- Ties the cap of a sprung ball cage to the guide pillar that the cage runs on, so that the cage can sink but not leave.
- All heights are from the pillar's tip.
- A gland fills the top 12 mm of the pillar, flush with the tip, and has a 7.2 mm bore. Below it the pillar's bore is 10.2 mm wide and ends 72 mm down.
- The cap has an M5 thread 7 mm long, open at the top. Its underside must stop 47 mm above the tip, and in work it sinks to 6.2 mm.
- The rod is in the pillar before the cap goes on, so only its upper end can be reached.
- Pull at the upper stop: about 19 N, estimated from 30 mm of spring squeeze at 0.62 N/mm.
- Six pillars a die make 72 rods a year.
- It works in oil mist and constant vibration.

The rod must slide freely and stop the cap at one height. I turn it from C45 in one piece, head included.

- **Shank:** 7 mm, with 0.1 mm a side in the gland. It is 59 mm long, which is the gland's 12 mm plus the cap's 47 mm.
- **Head:** 9.5 mm wide and 4 mm high. It catches under the gland and clears the 10.2 mm bore by 0.35 mm a side. Even with the cap down on the tip it reaches only 12 + 4 + 47 = 63 mm of the 72 mm depth.
- **Upper end:** M5. The step from 7 mm seats against the cap's underside and fixes the length. The end finishes flush with the top of the cap's thread. Vibration would shake a dry or oily thread loose and free the cap, so both threads are degreased and a drop of thread locker goes into the cap's.
- **Neck:** 3.8 mm wide and 1.5 mm long, so the thread runs out before the step. The pull there is 19 / 11.3 = 1.7 N/mm².
- **Slot:** 1 mm wide, in the threaded end, because a screwdriver can reach the rod only through the cap. It must be a magnetic one, to lift the rod the last 2 mm to the cap's thread.

The model, in CadQuery:

```python
"""Stopper rod, upright as in the pillar.

z = 0 is where the head meets the shank: at the upper stop, the gland's underside, 12 mm below the pillar's tip.
Z_SHOE, Z_CAGE and Z_GLAND are heights from the underside of the die.
"""

import cadquery as cq

PARALLEL_T = 30
LOWER_T = 55
Z_SHOE = PARALLEL_T + LOWER_T
COLLAR_H = 4
PILLAR_H = 152
CAGE_L = 100
CAGE_SPRING_L = 100
CAP_T = 3
CAP_SPIGOT = 5
DISH = 1
ROD_D, ROD_HEAD_D, ROD_HEAD_H, ROD_NECK_D, ROD_NECK_L = 7, 9.5, 4, 3.8, 1.5
GLAND_L = 12
ROD_SLOT = 1
Z_CAGE = Z_SHOE + COLLAR_H + CAGE_SPRING_L
Z_GLAND = Z_SHOE + PILLAR_H - GLAND_L
ROD_L = Z_CAGE + CAGE_L - CAP_SPIGOT - Z_GLAND
ROD_THREAD_L = CAP_SPIGOT + CAP_T - DISH


def turned_part(profile):
    """Revolves a profile of (diameter, z) corners about z."""
    return (
        cq.Workplane("XZ")
        .polyline([(d / 2, z) for d, z in profile])
        .close()
        .revolve(360, (0, 0, 0), (0, 1, 0))
    )


neck, end = ROD_L + ROD_NECK_L, ROD_L + ROD_THREAD_L
part = turned_part([(0, -ROD_HEAD_H), (ROD_HEAD_D, -ROD_HEAD_H), (ROD_HEAD_D, 0), (ROD_D, 0), (ROD_D, ROD_L), (ROD_NECK_D, ROD_L),
                    (ROD_NECK_D, neck), (5, neck), (5, end - 0.5), (4, end), (0, end)])

# a screwdriver turns the rod into the cap
slot = cq.Workplane("XY", origin=(0, 0, end - ROD_SLOT)).rect(ROD_SLOT, ROD_D).extrude(ROD_SLOT)

result = part.cut(slot)
```
